On a lorry the machine is strapped down at four points under its frame, and a stuck machine is towed from one of them. This part is that point.

- Welded under square tubes with 3 mm walls: two under 30 mm wide rails that run fore and aft, two under a 60 mm wide tube that runs across.
- Takes a lashing hook whose point passes a 20 mm hole, or a 1 t shackle with an 11 mm pin and a 17 mm jaw.
- Pull: 4.5 kN, the weight of the heaviest machine, anywhere from straight down to level, fore or aft.
- Wet cement and knocks from stones.
- Yearly need: 240.

A flat plate standing fore and aft has its strong direction along the pull. I cut it by laser from 8 mm S235, which welds readily to the tubes and leaves room in the 17 mm jaw.

The hole is 24 mm, for the hook's point, and lies 50 mm below the foot so that hook and shackle swing clear of the tube. A level pull bends the foot: 4,500 × 50 / (8 × 50² / 6) = 68 MPa, well under the yield of 235. That is what the 50 mm width is for. Beside the hole 2 × 13 × 8 = 208 mm² remain, at 22 MPa.

The end is a 25 mm radius about the hole, so the rim there is an even 13 mm and has no corner to catch on mesh. All four places take the same lug. It is powder coated with the frame.

The model, in OpenSCAD:

```openscad
// Sling lug. It takes a lashing strap's hook or a tow rope's 1 t shackle; its foot lies on y = 0, and y runs down from the tube.

$fn = 96;

SLING_LUG = [50, 50];
SLING_HOLE = 24;
LUG_T = 8;

width = SLING_LUG[0];
height = SLING_LUG[1];

module lug() {
    linear_extrude(LUG_T, center = true)
        difference() {
            hull() {
                translate([0, height]) circle(d = width);
                translate([-width / 2, 0]) square([width, height]);
            }
            translate([0, height]) circle(d = SLING_HOLE);
        }
}

lug();
```
